A cover is needed for the hot-air fan on an oven's back wall. It lets air in at the middle, sends it out round the edge over a ring heater, and keeps fingers off the impeller. Datum: the fan's axis and the flat seat round it.

- The seat is 414 wide and 248 high. Beyond it, the wall lies 2.5 mm further back.
- Fixing points: (±175, ±117), for 3.5 mm screws driven from the oven.
- The impeller sweeps 76 mm radius and reaches 9.5 mm forward.
- The heater reaches 93 mm radius and 9.8 mm forward. Its rear turn, only 0.8 mm forward, reaches 105 mm radius at its two lower corners.
- Racks at home stand 28 mm forward, and may be pushed back against the cover.
- Nothing 6 mm thick may pass in front of the impeller.
- Up to 480 °C, with grease; removable for service.
- 20,000 a year.

Grease and 480 °C call for enamelled steel, and the shape for a press tool: 1 mm DC01, drawn, trimmed, pierced, then enamelled.

It rises in steps, to 10, 18 and 19.5 mm, which stiffen a thin sheet that racks may hit. The underside clears the heater by 8 mm and the impeller by 10. The front, at 20.5 mm, stays behind the racks.

The inlet is seven rings of 5 mm arc slots with 4 mm webs, about 8,000 mm² in all, and too narrow for a 6 mm rod. Air leaves by slots near the two left corners, along the top and at both sides. Above and below, the hood runs past the seat, so the rim stands 2.5 mm off the wall and air escapes there as well.

The flat corners carry four 4 mm screw holes, outside the hood, where a driver reaches them.

The model, in CadQuery:

```python
"""Fan baffle."""

from math import atan2, cos, pi, sin, tan
import cadquery as cq

T = 1  # sheet thickness
BLEND = 2.5  # inside radius of the two upper steps; the hood's is 2
LARGE, MEDIUM, SMALL = 4.2, 3.5, 2.9  # tapping screws
CLEAR = {LARGE: 4.8, MEDIUM: 4, SMALL: 3.2}
BAFFLE_SCREWS = [(x, z) for x in (-175, 175) for z in (-117, 117)]


def outline(corners):
    """A closed wire through corners (x, y, radius)."""
    points, starts, ends, arcs = [cq.Vector(x, y) for x, y, _ in corners], [], [], []
    for i, ((_, _, r), p) in enumerate(zip(corners, points)):
        a, b = ((points[j % len(points)] - p).normalized() for j in (i - 1, i + 1))
        half = a.getAngle(b) / 2
        ends.append(p + a * (r / tan(half)))
        starts.append(p + b * (r / tan(half)))
        middle = p + (a + b).normalized() * (r / sin(half) - r)
        arcs.append(cq.Edge.makeThreePointArc(ends[-1], middle, starts[-1]))
    edges = []
    for arc, a, b in zip(arcs, starts, ends[1:] + ends[:1]):
        edges += [arc, cq.Edge.makeLine(a, b)]
    return cq.Wire.assembleEdges(edges)


def mirrored(half):
    return half + [(-x, *rest) for x, *rest in reversed(half)]


def inset(wire, by):
    return wire.offset2D(-by)[0] if by else wire


def emboss(body, foot, crest, run, level, to, skin, blend=BLEND):
    """Raises a press tool from the outline foot to crest; run is that of the wall. skin: 0 under the sheet, T on it."""
    grow = skin * tan(atan2(to - level, run) / 2)
    foot, crest = [
        inset(wire, -grow).moved(cq.Location((0, 0, z + skin)))
        for wire, z in ((foot, level), (crest, to))
    ]
    body = body.union(cq.Workplane(obj=cq.Solid.makeLoft([foot, crest], True)))
    for rim, radius in ((foot, blend + T - skin), (crest, blend + skin)):
        body = (
            body.edges()
            .filter(lambda e: rim.distance(cq.Vertex.makeVertex(*e.positionAt(0.5).toTuple())) < 0.01)
            .fillet(radius)
        )
    return body


def baffle_tool(skin):
    def hood(side):
        quarter = [(side, 108 - (side - 164) * 0.38, 16), (164, 108, 36), (140, 142, 20), (80, 144, 11), (80, 108, 4), (70, 108, 4), (70, 145, 11), (5, 147, 11), (5, 128, 4)]
        return outline(mirrored([(x, -z, r) for x, z, r in quarter[::-1]] + quarter))

    tool = cq.Workplane("XY", origin=(0, 0, -30)).box(500, 380, 30 + skin, centered=(True, True, False))
    tool = emboss(tool, hood(206), inset(hood(186), 7), 7, 0, 10, skin, blend=2)
    dome = outline([(0, -130, 110), (168, -42, 52), (168, 42, 52), (0, 130, 110), (-168, 42, 52), (-168, -42, 52)])
    tool = emboss(tool, dome, inset(dome, 9), 9, 10, 18, skin)
    disc = (
        cq.Workplane("XY")
        .moveTo(80, 0)
        .threePointArc((0, 80), (-80, 0))
        .threePointArc((0, -80), (80, 0))
        .close()
        .val()
    )
    return emboss(tool, disc, inset(disc, 4), 4, 18, 19.5, skin)


def baffle_trim():
    edge = outline([(0, -155, 900), (210, -134, 22), (210, 134, 22), (0, 155, 900), (-210, 134, 22), (-210, -134, 22)])
    return cq.Workplane("XY").add(edge).toPending().extrude(100, both=True)


def baffle_grille():
    grille = cq.Workplane("XY")
    for r in range(14, 69, 9):
        half = pi / 6 - 4.5 / r
        c, s = cos(half), sin(half)
        inner, outer = r - 2.5, r + 2.5
        tip = (r * c - 2.5 * s, r * s + 2.5 * c)
        slot = (
            cq.Workplane("XY")
            .moveTo(inner * c, -inner * s)
            .threePointArc((inner, 0), (inner * c, inner * s))
            .threePointArc(tip, (outer * c, outer * s))
            .threePointArc((outer, 0), (outer * c, -outer * s))
            .threePointArc((tip[0], -tip[1]), (inner * c, -inner * s))
            .close()
            .extrude(100, both=True)
            .val()
        )
        grille.add(cq.Workplane("XY").polarArray(0, 0, 360, 6).eachpoint(lambda loc: slot.moved(loc)))
    return grille


def baffle_holes():
    return (
        cq.Workplane("XY")
        .pushPoints([(-142, 91), (-132, 82)]).slot2D(62, 5, 45)
        .pushPoints([(-142, -97), (-132, -87)]).slot2D(62, 5, -45)
        .pushPoints([(-36.5, 127), (36.5, 127)]).slot2D(33, 5)
        .pushPoints([(189, 36)]).slot2D(76, 8, 90)
        .pushPoints([(-189, -52)]).slot2D(40, 8, 90)
        .pushPoints(BAFFLE_SCREWS).circle(CLEAR[MEDIUM] / 2)
        .pushPoints([(-112, 104)]).circle(2.5)
        .extrude(100, both=True)
    )


under, over = baffle_tool(0), baffle_tool(T)
result = over.cut(under).intersect(baffle_trim()).cut(baffle_grille()).cut(baffle_holes())
```
